- Carries two radars on the rotor of a drone's tilt motor, which stands on one side of them.
- Datum: the tilt axis, on the aircraft's middle plane; x toward the motor, y aft, z up.
- Motor rotor: flat face at x = 39, two M3 threads 4.5 mm deep at y = 4, z = 10 and −8.
- Forward radar: 73 mm wide, 68 mm high, 120 g, centred at y = −22, z = 21. Its back is at y = −11, with M3 threads at x = ±20, z = 21.
- Ground radar: 60 × 56 mm, 60 g. Its top is at z = −21, with M3 threads at x = ±20, y = 11.
- Tilt: 25° each way; the motor is rated at 0.08 N m.
- Worst load: 3.2 g, in spray.
- One per aircraft, 2,000 a year.

Three faces have to be joined: the motor's, the forward radar's back and the ground radar's top. They are square to each other, so one 3 mm sheet of 5052 with two bends does it, without a die.

The side plate lies on the rotor. One flange turns in behind the forward radar, the other over the ground radar, and both reach past the far screws to x = −28. The bends stop short of the shared corner, so each folds freely. Two corners are cut off to save mass on the moving side.

The radars partly balance each other about the axis: 0.12 kg × 22 mm forward against 0.06 kg × 11 mm aft. At 3.2 g and the worst tilt about 0.07 N m is left, just within the motor's rating. Sheet of 3 mm lets M3 × 6 screws enter the rotor by 3 mm, short of the threads' end. It is anodised all over.

The model, in build123d:

```python
"""Radar yoke. Carries both radars on the tilt motor's rotor."""

from collections import namedtuple
from math import radians, tan
from build123d import *

DRAFT = 1
SHEET, SHEET_R = 3, 3
RADAR_SIZE, RADAR_AT, RADAR_SCREW = (73, 22, 68), (0, -22, 21), 20
GROUND_RADAR_SIZE, GROUND_RADAR_AT = (60, 56, 13), (0, 11, -27.5)
TILT_MOTOR_X = (39, 62)
TILT_SCREW = 10


def lean(depth, angle=DRAFT):
    return abs(depth) * tan(radians(angle))


def four(x, y):
    return [(x, y), (-x, y), (-x, -y), (x, -y)]


def rectangle(w, h, x=0, y=0):
    return [(x + u, y + v) for u, v in four(w / 2, h / 2)]


def prism(outline, start, end, draft=0, r=0, on=Plane.XY, inset=0, end_r=0):
    """The outline, its corners rounded by r, from start to end along the plane's normal; it narrows by the draft, and end_r rounds its end."""
    clockwise = sum((b[0] - a[0]) * (b[1] + a[1]) for a, b in zip(outline, [*outline[1:], outline[0]])) > 0
    with BuildPart() as part:
        with BuildSketch() as sketch:
            Polygon(*(outline[::-1] if clockwise else outline), align=None)
            if inset:
                offset(amount=-inset, kind=Kind.INTERSECTION)
            if r:
                fillet(sketch.vertices(), r)
        extrude(amount=abs(end - start), taper=draft)
        if end_r:
            fillet(part.faces().sort_by(Axis.Z)[-1].edges(), end_r)
        if end < start:
            mirror(about=Plane.XY, mode=Mode.REPLACE)
    return part.part.transform_shape(on.offset(start).reverse_transform)


def turning(profile, on=Plane.XY):
    """The profile of (radius, height), revolved about the plane's normal."""
    with BuildPart() as part:
        with BuildSketch(Plane.XZ):
            Polygon(*profile, align=None)
        revolve(axis=Axis.Z)
    return part.part.transform_shape(on.reverse_transform)


def cone(d, start, end, draft=0, at=(0, 0), on=Plane.XY):
    r = d / 2 - lean(end - start, draft)
    return turning([(0, start), (d / 2, start), (r, end), (0, end)], Plane(on.from_local_coords(at), on.x_dir, on.z_dir))


def pad(*words, **more):
    add(prism(*words, **more))


def pocket(*words, **more):
    add(prism(*words, **more), mode=Mode.SUBTRACT)


def bore(d, start, end, draft=0, at=((0, 0),), on=Plane.XY):
    add([cone(d, start, end, draft, spot, on) for spot in at], mode=Mode.SUBTRACT)


ALONG_X = Plane.YZ
Panel = namedtuple("Panel", "outline holes flanges", defaults=((), ()))
Flange = namedtuple("Flange", "start end way panel")
BEND = SHEET + SHEET_R


def seen_on(plane, points):
    return [tuple(plane.to_local_coords(Vector(p)))[:2] for p in points]


def bend_planes(plane, panel, flange):
    """Where a bend starts, with x along it and y outward; its axis and length; and the flange's own plane."""
    a, b = (plane.from_local_coords(p) for p in seen_on(plane, (flange.start, flange.end)))
    middle = sum(map(Vector, panel.outline), Vector()) / len(panel.outline)
    if plane.z_dir.cross(b - a).dot(a - middle) < 0:
        a, b = b, a
    edge, up = Plane(a, x_dir=b - a, z_dir=plane.z_dir), plane.z_dir.dot(Vector(flange.way)) > 0
    axis = Axis(a + edge.z_dir * (BEND if up else -SHEET_R), edge.x_dir * (1 if up else -1))
    return edge, axis, (b - a).length, Plane(edge.from_local_coords((0, BEND, BEND) if up else (0, SHEET_R, -SHEET_R)), edge.x_dir, edge.y_dir * (-1 if up else 1))


def sheet_metal(panel, plane):
    with BuildPart() as part:
        pad(seen_on(plane, panel.outline), 0, SHEET, on=plane)
        for hole in panel.holes:
            if isinstance(hole, list):
                pocket(seen_on(plane, hole), 0, SHEET, r=3, on=plane)
            else:
                bore(hole[1], 0, SHEET, at=seen_on(plane, hole[:1]), on=plane)
        for flange in panel.flanges:
            edge, axis, length, turned = bend_planes(plane, panel, flange)
            revolve(Face(Wire.make_polygon([edge.from_local_coords((x, 0, z)) for x, z in rectangle(length, SHEET, length / 2, SHEET / 2)])), axis, 90)
            add(sheet_metal(flange.panel, turned))
    return part.part


RADAR_BACK, GROUND_RADAR_TOP = RADAR_AT[1] + RADAR_SIZE[1] / 2, GROUND_RADAR_AT[2] + GROUND_RADAR_SIZE[2] / 2
YOKE_PLANE, YOKE_Y, YOKE_Z, YOKE_X = ALONG_X.offset(TILT_MOTOR_X[0] - SHEET), RADAR_BACK + BEND, GROUND_RADAR_TOP + BEND, TILT_MOTOR_X[0] - BEND
RADAR_SCREWS, GROUND_RADAR_SCREWS = [(x, RADAR_AT[2]) for x in (-RADAR_SCREW, RADAR_SCREW)], [(x, GROUND_RADAR_AT[1]) for x in (-RADAR_SCREW, RADAR_SCREW)]
YOKE = Panel([(0, y, z) for y, z in ((YOKE_Y, YOKE_Z), (24, YOKE_Z), (24, 6), (6, 32), (YOKE_Y, 32))], [((0, y, z), 3.4) for y, z in ((4, TILT_SCREW), (4, -TILT_SCREW + 2))],
             [Flange((0, YOKE_Y, -10), (0, YOKE_Y, 32), (-1, 0, 0), Panel([(x, 0, z) for x, z in ((YOKE_X, -10), (YOKE_X, 32), (-28, 32), (-28, 6))], [((x, 0, z), 3.4) for x, z in RADAR_SCREWS])),
              Flange((0, 0, YOKE_Z), (0, 24, YOKE_Z), (-1, 0, 0), Panel([(x, y, 0) for x, y in ((YOKE_X, 0), (YOKE_X, 24), (-28, 24), (-28, 0))], [((x, y, 0), 3.4) for x, y in GROUND_RADAR_SCREWS]))])

with BuildPart() as part:
    add(sheet_metal(YOKE, YOKE_PLANE))

result = part.part
```
